- The four-armed handle of a premium shower stop valve, in a bright chromed range. Datum: the rear end of its hub.
- Wet hands turn it: 1 N m should take at most 25 N on each of two arms. It must survive 6 N m, and 250 N any way at its centre.
- Span at most 70 mm.
- A plastic insert, hexagonal, 11.6 mm across flats and 6 mm long, presses in from behind and stays.
- The spindle's 9 mm end stops at 7 mm. An M4 × 8 screw, with a head 7 mm wide and 4 mm high, clamps the handle on it and needs at least 6 mm of thread.
- A cap hides the screw. Its 21.6 mm rim seats at 15 mm. Its 17.6 mm skirt reaches 5.9 mm behind the seat, with sprung barbs 18.7 mm across that have 45° backs. They should stay bent 0.15 mm.
- 12,000 a year.

Arms and hub in one piece suit hot forging in CW617N brass, parted in the plane of the arms. The sections are therefore round, with 7 mm blends into the hub.

The span is 60.6 mm. The arms are widest 25.5 mm from the axis, where the fingers push, so 1 N m takes 20 N on each of two. At 6 N m the waist sees about 118 N × 7.5 mm on 20 mm³, or 45 MPa.

From behind, an 11.7 mm pilot hole is bored 7 mm deep and a hexagon of 11.5 mm broached 6 mm into it. The last millimetre takes the chips. The 1.5 mm web that remains rests on the spindle and leaves the screw 6.5 mm of thread.

The front has an 18 mm well for the skirt. Its 19 mm groove begins 4.8 mm below the seat, where its edge keeps the barbs bent. The 21.8 mm recess for the cap leaves a rim only 0.3 mm thick between the arms, which can be dented.

The model, in FreeCAD:

```python
"""Cross handle. Its axis is z, towards the front; z = 0 is the plane of the arms, 10 mm in front of the hub's rear end."""

import math

import FreeCAD as App
import Part
from FreeCAD import Vector

HUB_D, HUB_TOP, HANDLE_BACK, BLEND_R = 26.8, 5.8, -10, 7
HUB_ROWS = [(6.3, -13), (7.7, HANDLE_BACK), (11, -5), (HUB_D / 2, 0), (11.2, HUB_TOP), (4, 12)]  # radius, height of the unfaced hub
ARMS, ARM_ANGLE, SPAN, ARM_SECTIONS = 4, 45, 60.6, 24
ARM_ROWS = [(9, 11, 9.8), (13, 6.4, 9), (17.5, 4.6, 9), (21.5, 5.1, 10),
            (25.5, 5.7, 11), (28.3, 5.2, 10), (29.9, 3.1, 6)]  # distance from the axis, width, depth
ARM_OVAL = [(0, -1), (0.9, -1), (1.15, -0.5), (1.15, 0.5), (0.9, 1), (0, 1)]  # control points of half an arm's section
INSERT_AF, INSERT_L, INSERT_PILOT, INSERT_LEAD = 11.5, 6, 11.7, 0.8
SCREW_HOLE, WEB_T = 4.5, 1.5
WELL_D, WELL_Z, WELL_LEAD, CAP_SEAT_Z = 18, -1.5, 0.4, 5
CATCH_D, CATCH_Z, CATCH_W = 19, -1.3, 1.5
CAP_D = 21.6
CAP_PLAY = 0.2


def rim(part, d, z):
    """The circular edge of that diameter and height."""
    return [e for e in part.Edges
            if not e.Degenerated and isinstance(e.Curve, Part.Circle)
            and abs(e.Curve.Radius - d / 2) + abs(e.Curve.Center.z - z) < 0.01]


def bore(part, d, low, high):
    """Bores the part on its axis, between two heights."""
    return part.cut(Part.makeCylinder(d / 2, high - low, Vector(0, 0, low)))


def face_off(part, low, high):
    """Faces the part's back and front to two heights."""
    return part.common(Part.makeBox(SPAN, SPAN, high - low, Vector(-SPAN / 2, -SPAN / 2, low)))


def arm_section(x, half_w, half_d):
    """The oval outline of an arm at a distance from the axis."""
    half = [Vector(x, u * half_w, v * half_d) for u, v in ARM_OVAL]
    other_half = [Vector(x, -p.y, p.z) for p in reversed(half)]
    # one smooth edge that starts and ends at the front, so the point where the halves meet at the back is no control point
    oval = Part.BSplineCurve()
    oval.buildFromPolesMultsKnots(other_half[:-1] + half[1:], [6, 4, 6], [0, 1, 2], False, 5)
    return Part.Wire([oval.toShape()])


def handle_forging():
    """The solid cross, with machining stock on its front and back."""
    swell = Part.BSplineCurve()
    swell.interpolate(
        Points=[Vector(x, w / 2, d / 2) for x, w, d in ARM_ROWS] + [Vector(SPAN / 2, 0, 0)],
        InitialTangent=Vector(1, -0.7, -0.1),
        FinalTangent=Vector(0, -0.5, -1),
    )
    stations = swell.toShape().discretize(Number=ARM_SECTIONS + 1)[:-1]
    sections = [arm_section(p.x, p.y, p.z) for p in stations]
    # the last section of an arm is shrunk to a point
    arm_tip = Part.Vertex(SPAN / 2, 0, 0)
    arm = Part.makeLoft([*sections, arm_tip], True, False, False, 8)

    rows = [Vector(r, 0, z) for r, z in HUB_ROWS]
    bottom, top = Vector(0, 0, HUB_ROWS[0][1]), Vector(0, 0, HUB_ROWS[-1][1])
    side = Part.BSplineCurve()
    side.interpolate(rows)
    profile = Part.Wire([
        Part.LineSegment(bottom, rows[0]).toShape(),
        side.toShape(),
        Part.LineSegment(rows[-1], top).toShape(),
        Part.LineSegment(top, bottom).toShape(),
    ])
    hub = Part.Face(profile).revolve(Vector(0, 0, 0), Vector(0, 0, 1), 360)
    cross = hub.fuse([
        arm.rotated(Vector(0, 0, 0), Vector(0, 0, 1), ARM_ANGLE + k * 360 / ARMS) for k in range(ARMS)
    ])

    # the seams where the arms leave the hub
    seams = [e for e in cross.Edges if not e.Degenerated and 1 < abs(e.CenterOfMass.y) < HUB_D / 2]
    return cross.makeFillet(BLEND_R, seams)


handle = face_off(handle_forging(), HANDLE_BACK, HUB_TOP)
handle = bore(handle, CAP_D + CAP_PLAY, CAP_SEAT_Z, HUB_TOP)
handle = bore(handle, WELL_D, WELL_Z, CAP_SEAT_Z)
handle = bore(handle, CATCH_D, CATCH_Z, CATCH_Z + CATCH_W)
handle = bore(handle, SCREW_HOLE, WELL_Z - WEB_T, WELL_Z)
handle = bore(handle, INSERT_PILOT, HANDLE_BACK, WELL_Z - WEB_T)
handle = handle.makeChamfer(WELL_LEAD, rim(handle, WELL_D, CAP_SEAT_Z))
handle = handle.makeChamfer(INSERT_LEAD, rim(handle, INSERT_PILOT, HANDLE_BACK))

corner_r = INSERT_AF / math.cos(math.pi / 6) / 2
corners = [
    Vector(corner_r * math.cos(k * math.pi / 3), corner_r * math.sin(k * math.pi / 3), HANDLE_BACK)
    for k in range(6)
]
hexagon = Part.Face(Part.makePolygon(corners + corners[:1]))
handle = handle.cut(hexagon.extrude(Vector(0, 0, INSERT_L)))

result = handle
Part.show(result)
```
